We need 20,000 a year of a sliding latch that holds a plastic foot on a 35 mm rail. Datum: middle of the rail recess at the foot's underside; x outward, z up, mm.

- Rail lip: 1 thick, underside z 3.3, edge x 17.05 to 17.65 (rail 34.7 to 35.3 wide, against the far hook). It snaps in as the foot is pressed down, must not rattle, and presses down with 280 N.
- Ledges: tops at z 1.77, falling to 1.67 at the outer end, x 18 to 27, 13.4 apart, in a track 15.9 wide and 1.3 high. Between them the ceiling is at z 4.3.
- Beyond x 27: room 18.4 wide up to z 3.2, its middle 13.4 still up to z 4.3 as far as x 35.5, under a hood ending at x 42.5. A 4 to 6 mm screwdriver comes down outside it.
- Fixed post: x 29.5 to 31.5, 3.2 wide down to z 1.8, 6 wide above z 3.2.
- Spring: 3.2 across, 10 long, axis z 2.65, pushing inward from the post with 9 N, rising 3 N/mm.

The latch enters from below, further inward, and must then stay in.

The lip's 280 N decides the material: PA6-GF30, moulded, stiff and still able to snap once.

- The nose carries a 10° wedge. The spring drives it under the lip until the play is gone, with 1.2 mm of reach. On the narrowest rail it gets there only at the inner stop, with nothing to spare, so moulding tolerances can leave it rattling, which misses the brief. WEDGE_X must go from 16.9 to 16.4: this lifts the wedge by 0.09 mm and leaves 0.7 mm of reach. Then try this on a 34.7 mm rail. A sloped lead-in below lets the lip push the latch out as the foot goes down.
- Travel is 2.2 mm. The nose goes from x 15.7 to 17.9, past the lip's outermost edge.
- Wings 1.2 mm thick bear on the ledges. Shared over 9 mm on both sides, 280 N gives 13 MPa of shear; the ledges fall away outward, so the nose end takes most of it (39 MPa if only 3 mm bear), and this needs a test.
- A walled pocket holds the spring. Its end meets the wide part of the post as the outer stop.
- A tongue, 10 mm long and 1.2 thick, snaps a barb behind the post, which is the inner stop. Strain is 1.5 x 1.2 x 0.7 / 10² = 1.3 %, once.
- A 10 x 1.8 mm slot outside the hood takes the screwdriver.

The part in build123d (millimetres):

```python
"""Rail latch."""

from math import radians, tan
from build123d import *

PLAY = 0.2
BARB = 0.7
RAIL_FLOOR = 4.3
RAIL_LIP = 1
WEDGE = tan(radians(10))
LATCH_END, LATCH_W, LATCH_T, KEEL_W, CATCH_Z, STROKE = 46.5, 18, 1.4, 13, 3, 2.2
HOOD_END = 42.5
NOSE_X, WEDGE_X, WING_W, WING_T, LEDGE_END, HEAD_X = 15.7, 16.9, 15.6, 1.2, 27, 37  # narrow wings bear on thick-walled ledges
SPRING_X = 19.5
SPRING_D = 3.2
SPRING_L = 10
SPRING_Z = 2.65
POST_X, POST_L, POST_Z, BARB_ROOT = SPRING_X + SPRING_L, 2, 1.8, 41.5  # the post is spring seat and both stops


def block(x0, x1, y0, y1, z0, z1, mode=Mode.ADD):
    """A box between its faces, at each of the current locations."""
    with Locations(((x0 + x1) / 2, (y0 + y1) / 2, (z0 + z1) / 2)):
        return Box(abs(x1 - x0), abs(y1 - y0), abs(z1 - z0), mode=mode)


low, pocket, barb, wall_x = 0.1, SPRING_D / 2 + PLAY, POST_X + POST_L, SPRING_X - 1.5
tip_z, heel_z = (RAIL_FLOOR - RAIL_LIP + (x - WEDGE_X) * WEDGE for x in (NOSE_X, wall_x))
with BuildPart() as latch:
    block(NOSE_X, LATCH_END, -KEEL_W / 2, KEEL_W / 2, low, CATCH_Z)
    block(HEAD_X, LATCH_END, -LATCH_W / 2, LATCH_W / 2, CATCH_Z - LATCH_T, CATCH_Z)
    fillet(latch.edges().filter_by(Axis.Z).group_by(Axis.X)[-1].group_by(Axis.Z)[-1], 1)
    block(NOSE_X, LEDGE_END, -WING_W / 2, WING_W / 2, CATCH_Z - WING_T, CATCH_Z)
    with BuildSketch(Plane.XZ):  # the spring drives this wedge under the rail's lip
        Polygon((NOSE_X, CATCH_Z), (wall_x, CATCH_Z), (wall_x, heel_z), (NOSE_X, tip_z), align=None)
    extrude(amount=KEEL_W / 2, both=True)
    with BuildSketch(Plane.XZ):  # lead-in for the lip
        Polygon((NOSE_X, 0), (wall_x + 0.2, 0), (NOSE_X + 1.4, 0.6), (NOSE_X, tip_z - 0.5), align=None)
    extrude(amount=LATCH_W, both=True, mode=Mode.SUBTRACT)
    block(HOOD_END + 0.3, HOOD_END + 2.1, -5, 5, 0, CATCH_Z, Mode.SUBTRACT)  # for a screwdriver of 4 to 6 mm
    # walled pocket for the spring, and a tongue whose barb snaps behind the post
    block(wall_x, POST_X - STROKE, -KEEL_W / 2, KEEL_W / 2, CATCH_Z, RAIL_FLOOR - 0.3)
    block(SPRING_X, barb, -pocket, pocket, SPRING_Z - SPRING_D / 2, RAIL_FLOOR, Mode.SUBTRACT)
    block(barb - 1, BARB_ROOT, -2.6, 2.6, 0, CATCH_Z, Mode.SUBTRACT)
    with BuildSketch(Plane.XZ):
        Polygon((barb, low), (BARB_ROOT, low), (BARB_ROOT, POST_Z - 0.5), (barb + 3, POST_Z - 0.5), (barb + 0.6, POST_Z + BARB), (barb, POST_Z + BARB), align=None)
    extrude(amount=SPRING_D / 2, both=True)

result = latch.part
```
